Wanted: the rotating half of a reel brake, 200 a year, one for each tape machine. It turns with the reel's spindle and rubs on a felt ring.

The felt's rubbing face is the datum. The ring is 40 mm outside and 29 mm inside, 2 mm thick as squeezed, and glued to a fixed housing. The spindle through it is 11.9 mm in diameter. A cross pin, 3 mm in diameter and 20 mm long, sits in the spindle with its axis 5 mm behind the datum, and drives the part. A coil spring, 15.5 mm outside and 13.1 mm inside, presses from behind with about 21 N. Its front end is 8 mm behind the datum.

The drag is 0.1 N m. As the felt wears, the part must follow it forward by up to 2 mm and still be driven. It runs dry, indoors, and should not rust or shed anything into the felt.

The disc has to turn with the spindle yet slide along it. Its 12 mm bore leaves 0.1 mm on the spindle, and a slot across the back of the hub takes the pin.

The slot is 3.1 mm wide and open to the rear, so the disc can move forward past the pin. Hub and slot end 9 mm behind the rubbing face. When the felt has lost its whole 2 mm, the pin's whole 3 mm still lies in the slot, 0.5 mm below the spring's seat. If they ended at 8 mm, where the spring's front end is now, 0.5 mm of the pin would then stand out behind the hub, right under the spring: the spring would come to rest on the pin after 1.5 mm of wear, no longer press the disc, and the drag would be lost. The longer hub moves the spring's front end back by 1 mm, so the designer of the stop behind the spring is asked to move that back by the same 1 mm, to keep the force at 21 N. The slot stops 3.2 mm short of the front, so the rubbing face stays whole.

The front flange is 40 mm in diameter, to cover the felt, and 3 mm thick. The hub behind it is 22 mm in diameter: the 20 mm pin stays inside it, and the spring gets a flat seat 9 mm behind the felt. The drive force is small, about 0.1 N m / 16 mm = 6 N on each side of the pin.

Turned 303 stainless stays smooth without a coating that the felt would rub off. The slot is milled afterwards.

The part in CadQuery (millimetres):

```python
"""Brake disc."""

import cadquery as cq

BRAKE_SLOT = 3.2

disc = (
    cq.Workplane("XY")
    .circle(40 / 2)
    .extrude(3)
    .edges("%CIRCLE")
    .chamfer(0.3)
)

hub = (
    cq.Workplane("XY")
    .circle(22 / 2)
    .extrude(9)
    .faces(">Z")
    .edges()
    .chamfer(0.3)
)

disc = (
    disc.union(hub)
    .faces(">Z")
    .workplane(origin=(0, 0, 9))
    .hole(12)
    .edges("%CIRCLE")
    .edges(cq.selectors.RadiusNthSelector(0))
    .chamfer(0.3)
)

slot = (
    cq.Workplane("XY", origin=(0, 0, BRAKE_SLOT))
    .rect(24, 2 * 1.55)
    .extrude(9 - BRAKE_SLOT)
)

result = disc.cut(slot)
```
